Background: in a robot vacuum, air leaves the dust bin through a window in its rear wall. One seal is needed inside the wall, against the filter, and one outside, against the fan. One part should do both. Sizes are centred on the window.

1. The window is 62 x 36 mm with 4 mm corners. On the outer face ramps widen it to a height of 40 mm.
2. The filter's frame offers a flat face of 78 x 50 mm, the fan's seat one of 76.6 x 48.6 mm.
3. Each joint closes to a 2 mm gap.
4. The outer joint opens whenever the bin is lifted out. The wall leans 3 degrees, so it slides and parts at once.
5. The seal must stay on frame or seat, pass the full airflow, and push the bin forward only lightly.
6. Fine dust, about 1 kPa.
7. 200,000 pieces a year.

The smaller of the two seats sets the outside: 76 x 48 mm, which leaves 0.3 mm all round on the fan's seat. The opening matches the window at 62 x 36 mm, so no foam stands in the airflow. That gives a frame 7 mm wide at the sides and 6 mm above and below. On the outer face the ramps take 2 mm of that, and 4 mm still seals.

Soft foam, 3 mm thick, is squeezed by a third to 2 mm. It takes up moulding errors without a hard push on the bin. As the bin rises, the leaning wall gives back that 1 mm within 1/tan 3° = 19 mm, so the foam rubs only briefly.

Corners of 5 mm outside and 4 mm inside give the foam no sharp point from which to tear or peel. It is glued to frame and seat.

Being flat, it is cut from sheet on a steel-rule die, with one tool for both places.

The part in CadQuery (millimetres):

```python
"""Air gasket."""

import cadquery as cq

AIR_WINDOW = (62, 36)
GASKET = (76, 48, 3)

result = (
    cq.Workplane("XY")
    .box(*GASKET, centered=(True, True, False))
    .edges("|Z")
    .fillet(5)
    .cut(
        cq.Workplane("XY")
        .box(*AIR_WINDOW, GASKET[2], centered=(True, True, False))
        .edges("|Z")
        .fillet(4)
    )
)
```
